This is the insulating shell of a 500 V fuse link; it holds quartz sand and bears the heat and pressure of the arc when up to 120 kA is broken. 300,000 a year.

Datum: blade axis at mid-length; x points to the rear.

- End faces 43.2 mm apart take gaskets and plates.
- Two blade feet are 22 mm in diameter with flats 17 mm apart; one passes through lengthwise. After a quarter turn both must rest on faces 40.1 mm apart, flats facing ±x.
- Four ST2.9 tapping screws enter each end by 10.6 mm, on a 37 × 21 mm pattern centred at x = −0.5.
- An 8 × 1.5 mm indicator leg slides along z at x = −20. Its tip moves from 3 mm below mid-length to 3 mm above, and must show at the front, then vanish.
- Cups 6.2 mm across hang inside at x = −12.5.
- Room: 30 mm wide, x from −25.5 to 22.5.

Arc heat and 500 V call for a ceramic. Steatite can be extruded, so everything that runs lengthwise shares one section; window, seats and chamfers are cut before firing, and ends and seats are ground after it.

The cavity is 32.5 × 18 mm. Its width passes the 17 mm flats with 0.5 mm each side, yet catches the turned foot by 2 mm on each wall. Round seats of 22.2 mm centre the feet. The 7 mm inside corners avoid sharp notches under pressure. Side walls are 5.75 mm and the rear wall 6 mm.

The leg runs in a channel of 8.6 × 2.2 mm, parted from the sand by 2.65 mm, the thinnest wall against the pressure. A 5 mm window at mid-length leaves 0.5 mm to spare at each end of the leg's travel.

Screw holes are 2.5 mm, so threads bite 0.2 mm; three flutes in each take the dust.

The model, in FreeCAD:

```python
"""Body. The window opens into the flag's channel only; a wall parts that from the sand."""

import math

import FreeCAD as App
import Part
from FreeCAD import Vector

LENGTH = 78.5
LUG_GAP = 44  # between the lugs; the standard allows 43.5 to 46.5
BODY_D, BODY_W, BODY_R, BODY_CHAMFER, WINDOW_D = 45.5, 29.5, 4.5, 0.3, 5
BODY_X = -0.5  # the standard lets the body stand 15 behind the blade at most
CAVITY_D, CAVITY_W, CAVITY_R = 32.5, 18, 7
CHANNEL_X, CHANNEL_D, CHANNEL_W, CHANNEL_R = -20, 2.2, 8.6, 0.6  # guides the flag's leg
SEAT_D = 22.2  # a round seat in each end centres a blade's foot
GASKET_GAP = 0.4
SCREW_PITCH = (37, 21)
PILOT_D, PILOT_SINK, FLUTE_D, FLUTE_AT = 2.5, 3.4, 1, 1.1
FOOT_T = 2
NIP = 0.05  # the foot's top over the gasket, where the screws squeeze that most
MID = LENGTH / 2
BODY_L = LUG_GAP - 2 * GASKET_GAP
PLATE_IN = MID + LUG_GAP / 2
BLADE_Z = PLATE_IN + NIP
STRIP_L = 2 * (BLADE_Z - FOOT_T - MID)
SCREW_PLACES = [(BODY_X + i * SCREW_PITCH[0] / 2, j * SCREW_PITCH[1] / 2) for i in (-1, 1) for j in (-1, 1)]
stock = 0


def rounded_block(x, depth, width, radius, height):
    """A block centred on (x, 0, 0), with its upright edges rounded."""
    block = Part.makeBox(depth, width, height, Vector(x - depth / 2, -width / 2, -height / 2))
    return block.makeFillet(radius, [e for e in block.Edges if e.BoundBox.ZLength > height / 2])


body = rounded_block(BODY_X, BODY_D, BODY_W, BODY_R, BODY_L + 2 * stock)
body = body.makeChamfer(BODY_CHAMFER + stock, [e for e in body.Edges if e.BoundBox.ZLength < 0.01])

cuts = [
    rounded_block(0, CAVITY_D, CAVITY_W, CAVITY_R, 2 * BODY_L),
    rounded_block(CHANNEL_X, CHANNEL_D, CHANNEL_W, CHANNEL_R, 2 * BODY_L),
]
for x, y in SCREW_PLACES:
    cuts.append(Part.makeCylinder(PILOT_D / 2, 2 * BODY_L, Vector(x, y, -BODY_L)))
    for i in range(3):
        a = math.radians(120 * i)
        flute = Vector(x + FLUTE_AT * math.cos(a), y + FLUTE_AT * math.sin(a), -BODY_L)
        cuts.append(Part.makeCylinder(FLUTE_D / 2, 2 * BODY_L, flute))
body = body.cut(cuts)

cuts = []
sink_r = PILOT_SINK / 2 + stock
for side in (1, -1):
    end_z = side * (BODY_L / 2 + stock)
    inward = Vector(0, 0, -side)
    cuts.append(Part.makeCylinder(SEAT_D / 2 - stock, (BODY_L - STRIP_L) / 2, Vector(0, 0, end_z), inward))
    for x, y in SCREW_PLACES:
        cuts.append(Part.makeCone(sink_r, 0, sink_r, Vector(x, y, end_z), inward))
body = body.cut(cuts)

window = Part.makeCylinder(WINDOW_D / 2, BODY_D, Vector(CHANNEL_X, 0, 0), Vector(-1, 0, 0))
body = body.cut(window)

result = body.removeSplitter()
Part.show(result)
```
